This is the shell of a robot arm's joint. It holds motor and gear on one axis (z) and joins a neighbouring link on a second axis (x) that crosses it squarely.

Datum: the crossing.
- Gear and bearing: 142 mm across, entered from −z and clamped against a seat at z −32.5 by twelve M5 screws on a 132 mm circle, which reach 10 mm past the seat.
- The motor, 120 mm across, passes on through the seat. Electronics, 124 mm across, reach z 62 and are fitted and plugged in from +z, under a separate lid.
- The turning output's shoulder is at z −84.5; its O-ring seals in the 142 mm bore.
- Link: a spigot 138 mm across, 16 mm long, its shoulder at x 100.5, with eight radial M6 threads 8 mm inside and a 4 mm clocking pin toward +y. The shoulder can be as narrow as 141.5 mm across. A rubber band 15 mm wide, stretched round the branch up to its face, covers the screws.
- Three cables with plugs pass between both rooms.
- 430 N m about any axis; IP54.
- 360 a year.

Two hollow cylinders that meet at right angles suit a casting: a block would mostly become chips. At 360 a year I choose sand-cast A356 over one core, with the seats milled afterwards.

The barrel is 158 mm across. Its wall is 8 mm round the gear's bore and 4.5 mm round the electronics, where little load passes. A ledge 12 mm thick forms the seat and takes the M5 threads; its 122 mm opening clears the motor. The mouth ends 1 mm short of the turning shoulder.

The branch is 154 mm across, which leaves 8 mm round the spigot for countersunk M6 screws. Bending there is 430,000 / 127,000 = 3.4 MPa before the holes. A slot takes the clocking pin. It is cut through the wall and out at the face: the band covers its side, but beyond a narrow shoulder its end stays open, and past its 11 mm depth only 5 mm of sliding fit would keep water from the room, which misses IP54. So I have the spigot bedded in neutral-cure silicone sealant when the link is fitted, and the slot filled with it before the band goes on. The sealant is wiped flush with the face, since a neighbour's barrel may turn 1 mm beyond it, and is renewed whenever the link comes off.

The barrel's wall stays closed behind the branch but for a 60 mm window for cables and plugs. The lid's rim slopes at 25°: it passes 9 mm above the branch, and drops low opposite, where hands reach the plugs. Milled bores, then paint, serve the sealing.

The model, in CadQuery:

```python
"""Large housing. About the crossing of its axes: the output at -z, the lid at +z, the branch along +x."""

import math
import cadquery as cq

CLEAR = {3: 3.4, 4: 4.5, 5: 5.5, 6: 6.6, 8: 9, 10: 11, 12: 13.5}
SUNK_HEAD = 2.24  # ISO 10642 head, in diameters
SEAM_GAP = 1
KEY_SLOT = 4.05

radius, wall, seam, branch, branch_r, blend, window, window_z = 79, 4.5, 84, 101, 77, 6, 60, 18
rim_z, rim_slant = 49, 25
socket, spigot, collar, recess, radial, radial_m = 138, 16, 7, 2, 8, 6
gear_d, gear_pcd, gear_m = 142, 132, 5
spline_w, race_w, brim, ledge, case_d, case_flange = 17, 21, 4, 12, 120, 5
GEAR_SCREWS = 12

# The heights of the stack from the branch's axis
mouth_z, output_z, branch_x = SEAM_GAP / 2 - seam, -SEAM_GAP / 2 - seam, branch - SEAM_GAP / 2
spline_z = output_z + collar - recess
race_z = spline_z + spline_w
brim_z = race_z + race_w
case_z = brim_z + brim
ledge_z = case_z + case_flange

# The outside: barrel and branch, blended, under a rim that rises toward the branch
barrel = (
    cq.Workplane("XY", origin=(0, 0, mouth_z))
    .circle(radius)
    .extrude(3 * radius)
    .rotate((0, 0, 0), (0, 0, 1), 180)
)
housing = (
    barrel.union(cq.Workplane("YZ").circle(branch_r).extrude(branch_x))
    .edges()
    .filter(lambda e: e.geomType() not in ("LINE", "CIRCLE"))
    .fillet(blend)
)
slant = math.radians(rim_slant)
rim = cq.Plane(
    origin=(0, 0, rim_z),
    xDir=(math.cos(slant), 0, math.sin(slant)),
    normal=(-math.sin(slant), 0, math.cos(slant)),
)
housing = housing.cut(cq.Workplane(rim).rect(6 * radius, 6 * radius).extrude(4 * radius))

# The barrel's room with the gear's ledge, and the branch's, which opens into it by a window for the cable
past = 5
inner, bore, ledge_r = radius - wall, gear_d / 2, case_d / 2 + 1
barrel_room = (
    cq.Workplane("XZ")
    .polyline([
        (0, mouth_z - past),
        (bore, mouth_z - past),
        (bore, ledge_z),
        (ledge_r, ledge_z),
        (ledge_r, ledge_z + ledge),
        (inner, ledge_z + ledge),
        (inner, 1.3 * radius + past),
        (0, 1.3 * radius + past),
    ])
    .close()
    .revolve(360, (0, 0, 0), (0, 1, 0))
    .rotate((0, 0, 0), (0, 0, 1), 180)
)
branch_room = (
    cq.Workplane("YZ")
    .workplane(offset=0.55 * radius)
    .circle(socket / 2 - 2)
    .extrude(branch_x + past - 0.55 * radius)
    .cut(barrel)
)
cable_window = cq.Workplane("YZ").center(0, window_z).circle(window / 2).extrude(radius + 5)
room = branch_room.union(cable_window).union(barrel_room)
housing = housing.cut(room)

housing = (
    housing.faces("<Z")
    .edges("%CIRCLE")
    .edges(cq.selectors.RadiusNthSelector(0))
    .chamfer(0.8)
)

# The seat for the next spigot, with its lead-in
r = socket / 2
seat = (
    cq.Workplane("XY")
    .polyline([
        (branch_x - spigot - 1, 0),
        (branch_x - spigot - 1, r),
        (branch_x - 0.5, r),
        (branch_x, r + 0.5),
        (branch_x, 0),
    ])
    .close()
    .revolve(360, (0, 0, 0), (1, 0, 0))
)
housing = housing.cut(seat)

# A socket's radial screws, and the slot for the spigot's pin, which is filled with sealant when the link is fitted
d = CLEAR[radial_m]
sink = SUNK_HEAD * radial_m + 2 * 0.35
depth = branch_r - socket / 2 + 1
screw = (
    cq.Workplane("XZ")
    .polyline([(0, 0.5), (sink / 2 + 0.5, 0.5), (d / 2, (d - sink) / 2), (d / 2, -depth), (0, -depth)])
    .close()
    .revolve(360, (0, 0, 0), (0, 1, 0))
    .translate((branch_x - spigot / 2, 0, branch_r))
)
for k in range(radial):
    housing = housing.cut(screw.rotate((0, 0, 0), (1, 0, 0), (180 + 360 * k) / radial))

key_slot_depth = spigot / 2 + 3
slot = cq.Workplane("XY").box(
    spigot, branch_r - socket / 2 + 2, KEY_SLOT, centered=(False, False, True)
).translate((branch_x - key_slot_depth, socket / 2 - 1, 0))
housing = housing.cut(slot)

# The gear's tapped holes through the ledge
gear_screws = (
    cq.Workplane("XY", origin=(0, 0, ledge_z))
    .polarArray(gear_pcd / 2, 180 / GEAR_SCREWS, 360, GEAR_SCREWS)
    .circle(gear_m / 2)
    .extrude(ledge)
)
result = housing.cut(gear_screws)
```
